Seal for a hinged hatch on a robot's deck, used in rain and dust; 20 a year.

Datum: the hatch's front edge and its centreline.
- The hatch is 610 mm wide and 490 mm long. Its rim is a 2 mm sheet edge, which the latch holds 4 mm above the deck.
- Inside the rim an upstand 28 mm high surrounds the opening. Its outside measures 602 × 450 mm, starts 36 mm behind the datum and has 3.5 mm corner radii.
- Two hinge plates lie on the deck, centred 252 mm to each side. They are 60 mm wide and reach 27 mm back from the front edge.
- In front of the datum the deck slopes away.
- The hatch is opened often, so the seal has to recover each time.

A thin sheet edge needs a soft seal to sink into. Closed-cell EPDM foam, 6 mm thick, is squeezed by a third when the rim stands at 4 mm, and springs back when the hatch opens.

I make it one flat ring, glued to the deck. Its inside fits round the upstand, which locates it without marking out. Outside it reaches 5 mm beyond the rim at the sides and 6 mm at the back, so the rim still lands on foam if the hatch sits off centre. At the front it stops at the hatch's edge, because the deck falls away there.

Two notches 64 mm wide and 28 mm deep clear the hinge plates. An 8 mm strip behind each keeps the ring whole. The rim has no foam under it at these notches, so the upstand has to stop any water there. The ring is laser-cut from sheet.

The model, in FreeCAD:

```python
"""Front gasket."""

import FreeCAD as App
import Part
from FreeCAD import Vector

FOAM_T = 6
SHELL_T = 1.5
SHELL_R = 2
HATCH_HALF = 305
HATCH_L = 490
HATCH_T = 2
COAMING_Y = 36
COAMING_PLAY = 2
HINGE_X = 252
HINGE_L = 60
HINGE_REACH = 27


def grid_of(across, along, z=0):
    return [Vector(i * across / 2, j * along / 2, z) for j in ((-1, 1) if along else (0,)) for i in ((-1, 1) if across else (0,))]


COAMING_MID = (COAMING_Y + HATCH_L - HATCH_T - COAMING_PLAY) / 2


def rounded_box(width, length, height, radius, place):
    """Box with rounded upright edges, its base centred on place."""
    box = Part.makeBox(width, length, height, place - Vector(width / 2, length / 2, 0))
    upright = [e for e in box.Edges if e.BoundBox.ZLength > height / 2]
    return box.makeFillet(radius, upright)


def windows(body, places, width, length, radius, depth):
    for place in places:
        body = body.cut(rounded_box(width, length, 2 * depth, radius, place - Vector(0, 0, depth)))
    return body


def hatch_gasket(play):
    ring = rounded_box(2 * HATCH_HALF + 10, HATCH_L + 6, FOAM_T, 2, Vector(0, HATCH_L / 2 + 3, 0))
    opening = rounded_box(
        2 * (HATCH_HALF - HATCH_T - play),
        2 * (COAMING_MID - COAMING_Y),
        3 * FOAM_T,
        SHELL_T + SHELL_R,
        Vector(0, COAMING_MID, -FOAM_T),
    )
    return ring.cut(opening)


gasket = hatch_gasket(COAMING_PLAY)
gasket = windows(gasket, grid_of(2 * HINGE_X, 0), HINGE_L + 4, 2 * HINGE_REACH + 2, 2, 2 * FOAM_T)

result = gasket.removeSplitter()
Part.show(result)
```
